Rear cover of a servo motor, over its position sensor. Sizes in mm: x right and y up from the shaft's axis, seen from behind; z back from the frame's face.

- Frame: 59.3 across, flats 37.3 wide, corners cut back to radius 29.55. M3 threads, 6.5 deep, at (26.3, -15.9) and every quarter turn.
- Gasket: needs a 1.0 gap; its bead runs 1.05 to 1.95 inside the frame's outline.
- Bracket: 54.97 across, up to z 2.5. A rim notch at the left, 2.5 wide, reaches x -25.35 and z 1.0. The cover must fit one way only.
- Board: 41 across, rear face at z 11.9, with a wired plug; screw heads reach z 13.5.
- Connector: 16 x 13.6, seated at y 33, centre x -9.1, z 7.8. Two 2 mm tapping screws at x -15.1, z 3.0 and x -3.1, z 12.6. Its 1.5 gasket is pressed to 1.2; seven wires pass inside.
- Limit: z 28. IP67, oil, 95 °C. 100,000 a year.

Oil, coolant and 95 °C suit flame-retardant PBT-GF30, which takes up little water and keeps its sealing faces true. It is moulded along the shaft, with one slide from above for the connector's pedestal.

The wall is 2.2 mm thick and flush with the frame's edge, so it covers the gasket's bead. Four feet stand on the frame and hold the 1.0 mm gap however hard the screws are tightened.

The corners are notched down to z 7.3, so short M3 screws reach the frame and their heads stay off the back. A low crown on the back gives 4.5 mm behind the board for plug and wires, against 2.3 mm under a flat back.

A rib 1.1 mm wide enters the bracket's notch. Turned any other way, it lands on the rim and holds the cover off.

The pedestal's top has a bed 1.2 mm deep for the connector's gasket, two 1.7 mm pilot holes, and a well for the wires.

The part in CadQuery (millimetres):

```python
"""Encoder cover. Here z runs back from the motor's mounting face, so the frame's face, z 0 in the brief, lies at FRAME_END."""

import math

import cadquery as cq

SIDE = 60
FLAT_W, WAIST_R, WAIST_BLEND, EDGE_R = 38, 29.9, 4, 1
FRAME_END = 51.2
COVER_END = 67.3
CROWN_END = 69.5
DRAFT = 1
CLEAR = {2: 2.2, 2.5: 2.7, 3: 3.2}  # ISO 273 clearance holes, fine series
BORE_D = 55
BRACKET_END = 53.7
COVER_SCREW, NOTCH_Z, NOTCH_CORNER, FOOT_EDGE, GAP = (26.3, -15.9), 58.5, (22.8, -12.6), -13.3, 1
COVER_INSET = 0.35
COVER_WALL = 2.2
COVER_BACK_T = 1.9
CROWN_D = 49
GASKET_INSET = 1.4
COVER_KEY_X = -26.2
COVER_KEY_Z = 52.5
COVER_KEY_W = 1.1
PLUG_X, PLUG_Z, PEDESTAL_TOP, PEDESTAL = -9.1, 59, 33, (18.2, 15.4, 2.5)
PLUG_L = 16
PLUG_W = 13.6
PLUG_SCREWS = [(-6, 4.8), (6, -4.8)]
PLUG_GASKET_T = 1.5
PLUG_BED = 0.8 * PLUG_GASKET_T
WELL = (PLUG_L - 2.4, PLUG_W - 3.6, 1, 3)  # the wires' way through the pedestal


def pinwheel(point):
    """A point and its three copies, a quarter turn apart."""
    x, y = point
    return [(x, y), (-y, x), (-x, -y), (y, -x)]


def station(z):
    """The plane across the motor at z."""
    return cq.Workplane("XY", origin=(0, 0, z))


def level(y):
    """The level plane at height y, centred on the connector; its own y points to the shaft end."""
    return cq.Workplane(cq.Plane(origin=(PLUG_X, y, PLUG_Z), xDir=(1, 0, 0), normal=(0, 1, 0)))


def rounded(length, width, radius, centres=((0, 0),)):
    """A sketch of rounded rectangles."""
    return cq.Sketch().push(list(centres)).rect(length, width).reset().vertices().fillet(radius)


def body_section(inset=0):
    """Four flats, with the corners cut back for the mounting bolts."""
    side, flat, waist = SIDE / 2 - inset, FLAT_W / 2 - inset, WAIST_R - inset
    blend = WAIST_BLEND + inset
    # Centre of the blend between flat and waist, and its share of the way to the waist
    y = flat + blend
    x = math.sqrt((waist + blend) ** 2 - y**2)
    t = waist / (waist + blend)
    corner = [
        (side, flat - EDGE_R),
        (side - EDGE_R, flat),
        (x, flat),
        (t * x, t * y),
        (t * y, t * x),
        (flat, x),
        (flat, side - EDGE_R),
        (flat - EDGE_R, side),
    ]
    section = station(FRAME_END).moveTo(side, EDGE_R - flat)
    for a, b, c, d, e, f, g, h in zip(*[pinwheel(point) for point in corner]):
        section = (
            section.lineTo(*a)
            .tangentArcPoint(b, relative=False)
            .lineTo(*c)
            .tangentArcPoint(d, relative=False)
            .tangentArcPoint(e, relative=False)
            .tangentArcPoint(f, relative=False)
            .lineTo(*g)
            .tangentArcPoint(h, relative=False)
        )
    return section.close()


def inside(outline):
    """The solid between a bored outline of (radius, z) corners and the axis."""
    return (
        cq.Workplane("XZ")
        .polyline([(0, outline[0][1]), *outline, (0, outline[-1][1])])
        .close()
        .revolve(360, (0, 0), (0, 1))
    )


def corner_notches(x, y, radius):
    """Four quadrants in a pinwheel, the first with its corner at x, y."""
    return rounded(16, 16, radius, pinwheel((x + 8, y - 8)))


def cover_feet():
    """The four feet on which the cover meets the frame."""
    feet = station(FRAME_END).placeSketch(corner_notches(NOTCH_CORNER[0] - 3, FOOT_EDGE, 1)).extrude(GAP)
    return feet.cut(station(FRAME_END).circle(SIDE / 2 - GASKET_INSET + 0.2).extrude(GAP))


def plug_pocket(length, width, radius, relief, depth, draft=0):
    """A rounded pocket that keeps clear of the connector's two screws by relief."""
    x, y = PLUG_SCREWS[1][0] - relief + 6, PLUG_SCREWS[1][1] + relief - 6
    pocket = level(PEDESTAL_TOP).placeSketch(rounded(length, width, radius)).extrude(-depth, taper=draft)
    reliefs = (
        level(PEDESTAL_TOP)
        .placeSketch(rounded(12, 12, relief, [(x, y), (-x, -y)]))
        .extrude(-depth, taper=-draft)
    )
    return pocket.cut(reliefs)


def cover_room():
    """The hollow of the cover."""
    notches = (
        station(FRAME_END)
        .placeSketch(corner_notches(NOTCH_CORNER[0] - 1.5, NOTCH_CORNER[1] + 1.5, 4.5))
        .extrude(COVER_END - FRAME_END, taper=-DRAFT)
    )
    key_h = COVER_END - COVER_KEY_Z
    spread = 2 * key_h * math.tan(math.radians(0.6))
    key = (
        cq.Workplane("XY", origin=(COVER_KEY_X - 3 / 2, 0, COVER_END))
        .rect(3 + spread, COVER_KEY_W + spread)
        .extrude(-key_h, taper=0.6)
    )
    return (
        body_section(COVER_INSET + COVER_WALL)
        .extrude(COVER_END - COVER_BACK_T - FRAME_END, taper=DRAFT)
        .cut(notches)
        .faces(">Z")
        .edges()
        .fillet(0.6)
        .union(inside([(BORE_D / 2 + 0.15, FRAME_END), (BORE_D / 2 + 0.1, BRACKET_END + 0.4)]))
        .union(inside([(CROWN_D / 2 - 1.2, COVER_END - COVER_BACK_T), (CROWN_D / 2 - 2.2, CROWN_END - COVER_BACK_T)]))
        .cut(key)
    )


cover = body_section(COVER_INSET).extrude(COVER_END - FRAME_END, taper=DRAFT)
cover = cover.faces(">Z").edges().fillet(0.5)
cover = cover.cut(
    station(COVER_END).placeSketch(corner_notches(*NOTCH_CORNER, 3)).extrude(NOTCH_Z - COVER_END, taper=DRAFT)
)
cover = cover.union(inside([(CROWN_D / 2, COVER_END), (CROWN_D / 2 - 1, CROWN_END)]))
cover = cover.union(level(PEDESTAL_TOP - 5).placeSketch(rounded(*PEDESTAL)).extrude(5, taper=DRAFT))
cover = cover.faces(">Y").edges().fillet(0.3)
cover = cover.cut(cover_room()).cut(plug_pocket(*WELL, 6.5, DRAFT))

# The gasket's gap lies open between the feet, and a lip closes it along the top
gap = station(FRAME_END).center(0, 0.25 - GASKET_INSET).rect(SIDE, SIDE).extrude(GAP)
cover = cover.cut(gap.cut(cover_feet()))
cover = cover.cut(
    station(FRAME_END)
    .pushPoints(pinwheel(COVER_SCREW))
    .circle(CLEAR[3] / 2 + 0.15)
    .extrude(NOTCH_Z - FRAME_END, taper=0.6)
)

# Bed of the connector's gasket, and pilot holes of its screws
cover = cover.cut(plug_pocket(PLUG_L, PLUG_W - 0.4, 1.5, 1.7, PLUG_BED))
cover = cover.cut(level(PEDESTAL_TOP).pushPoints(PLUG_SCREWS).circle(1.7 / 2).extrude(-4.7, taper=0.5))

result = cover
```
